One side of a robot's tilting wrist head turns on this part, and the tool's drive shaft runs through it. Distances are along the tilt axis from the wrist centre. The head has a Ø60 bore, a seat at 42 mm within a Ø90 recess, and six M4 threads on Ø70, the first at 30°. A 6909 support bearing (45 × 68 × 12) sits on the part from 57 to 69 mm. Inside go a 20 × 32 × 7 lip seal from 34 to 41 mm and two 6902 bearings (15 × 28 × 7), at 42 to 49 and 69 to 76 mm. The first bearing takes the gears' outward thrust; the second has a 1.5 mm wave washer behind it. The support bearing's load reaches about 1.8 kN. Both axes must stay in line. 400 a year.

Everything here shares one axis, so the part is turned from C45, with spigot, journal and bearing bores all true to each other. Blackening protects it without building up on the fits.

The Ø60 spigot centres it in the head. A flange of Ø80, 8 mm thick, takes the six screws and stays inside the Ø90 recess. Beyond it a Ø50 shoulder backs the support bearing at 57 mm, and the Ø45 journal is sized for a press fit.

The two shaft bearings enter from opposite ends. The first stops against a floor at 49 mm, which takes the thrust. The second bore ends at 67.5 mm, which leaves the wave washer its 1.5 mm. A Ø24 passage joins them. Over the bearings the wall is still 8.5 mm thick, so 1.8 kN bends it very little.

The model, in build123d:

```python
"""Bevel housing. The wrist head's second trunnion; it carries the J6 shaft and its seal. z counts from the wrist centre."""

import math
from types import SimpleNamespace as Sizes
from build123d import *

Z = Vector(0, 0, 1)
ALONG_Z = Plane.XY
LEAD_IN = 0.5
PLAY, PRESS, SLIP = 0.04, 0.01, 0.02  # off a spigot; on a bearing's journal (k5); on its seat (H7), in which the outer ring slides
CLEAR = {3: 3.4, 4: 4.5, 5: 5.5, 6: 6.6, 8: 9, 10: 11}
DRILL_POINT = 140
ROUNDS = {"6814": (70, 90, 10), "6809": (45, 58, 7), "6909": (45, 68, 12), "6902": (15, 28, 7),
          "J1 seal": (55, 72, 8), "J4 seal": (35, 47, 7), "J6 seal": (20, 32, 7), "130 seal": (25, 40, 7), "60 seal": (17, 30, 7)}
SHOULDER_D = {"6814": 83, "6809": 53, "6909": 62, "6902": 24}  # the bore behind a bearing's outer ring
WAVE_GAP = 1.5  # a wave washer behind each sliding ring takes up the stack and preloads it: its fitted height


def evenly(count, first=0):
    return [first + 360 * k / count for k in range(count)]


def polar(r, angle):
    return r * math.cos(math.radians(angle)), r * math.sin(math.radians(angle))


def ring(axis, h, pcd, angles):
    """Points on a pitch circle, h along a joint's axis."""
    return [axis.from_local_coords((*polar(pcd / 2, a), h)) for a in angles]


def drilled(points, way, d, depth, wide=0, sunk=0):
    """Through holes, with a counterbore or spot face if it is wide and sunk."""
    return Sizes(kind="drill", points=[Vector(p) for p in points], way=way, d=d, depth=depth, wide=wide, sunk=sunk)


HOUSING = Sizes(spigot=60, nose=34, seat=42, flange=80, flange_end=50, pcd=70, bolts=evenly(6, 30), shoulder=50, journal_at=57, end=76, bearings=(42, 69))


def upward(face):
    return face if face.normal_at().Z > 0 else -face


def outline(corners):
    """A face through corners (u, v); a third number rounds that corner."""
    with BuildSketch() as sketch:
        Polygon(*[c[:2] for c in corners], align=None)
        for u, v, r in [c for c in corners if len(c) == 3]:
            fillet(sketch.vertices().sort_by_distance((u, v, 0))[0], r)
    return upward(sketch.sketch.face())


def turn(corners, axis=ALONG_Z, mode=Mode.ADD):
    """Revolves a half section (radius, place along the axis)."""
    section = corners if isinstance(corners, Face) else outline(corners)
    revolve(Plane(axis.origin, axis.x_dir, -axis.y_dir) * section, Axis(axis.origin, axis.z_dir), mode=mode)


def disc(d, start, end, axis=ALONG_Z, mode=Mode.ADD):
    turn([(0, start), (d / 2, start), (d / 2, end), (0, end)], axis, mode)


def bore(d, mouth, floor, axis=ALONG_Z, lead=LEAD_IN):
    """A machined seat with a lead-in at its mouth."""
    inward = math.copysign(lead, floor - mouth)
    turn([(0, mouth), (d / 2 + lead, mouth), (d / 2, mouth + inward), (d / 2, floor), (0, floor)], axis, Mode.SUBTRACT)


def cut_holes(*groups):
    for h in groups:
        if h.kind == "drill":
            steps = [(h.wide, h.sunk)] * bool(h.wide) + [(h.d, h.depth + 1)]
        elif h.kind == "ream" or h.through and h.drilled <= h.depth:
            steps = [(h.d, h.depth + 1)]
        else:
            steps = [(h.d, h.depth), (h.drill, h.drilled)]
        section, top = [(0, -0.5)], -0.5
        for d, depth in steps:
            section += [(d / 2, top), (d / 2, depth)]
            top = depth
        point = 0 if h.kind == "drill" or h.through else h.drill / 2 / math.tan(math.radians(DRILL_POINT / 2))
        with BuildPart() as cutter:
            turn(section + [(0, top + point)])
        with Locations(*[Plane(p, z_dir=h.way).location for p in h.points]):
            add(cutter.part, mode=Mode.SUBTRACT)


def bearing_seat(name, mouth, floor, axis=ALONG_Z):
    bore(ROUNDS[name][1] + SLIP, mouth, floor, axis)


HOUSING_HOLES = drilled(ring(ALONG_Z, HOUSING.flange_end, HOUSING.pcd, HOUSING.bolts), -Z, CLEAR[4], HOUSING.flange_end - HOUSING.seat)
BEVEL_SEATS = HOUSING.bearings[0] + ROUNDS["6902"][2], HOUSING.bearings[1] - WAVE_GAP  # floors: the first takes the gears' thrust, the second a wave washer
BEVEL_SEAL_END = HOUSING.nose + ROUNDS["J6 seal"][2]

h, spigot, journal = HOUSING, (HOUSING.spigot - PLAY) / 2, (ROUNDS["6909"][0] + PRESS) / 2
with BuildPart() as housing:
    turn([(0, h.nose), (spigot - LEAD_IN, h.nose), (spigot, h.nose + LEAD_IN), (spigot, h.seat), (h.flange / 2, h.seat), (h.flange / 2, h.flange_end), (h.shoulder / 2, h.flange_end),
          (h.shoulder / 2, h.journal_at), (journal, h.journal_at), (journal, h.end - LEAD_IN), (journal - LEAD_IN, h.end), (0, h.end)])
    bore(ROUNDS["J6 seal"][1], h.nose, BEVEL_SEAL_END)
    bearing_seat("6902", BEVEL_SEAL_END, BEVEL_SEATS[0])
    bearing_seat("6902", h.end, BEVEL_SEATS[1])
    disc(SHOULDER_D["6902"], h.nose, h.end, mode=Mode.SUBTRACT)
    cut_holes(HOUSING_HOLES)

result = housing.part
```
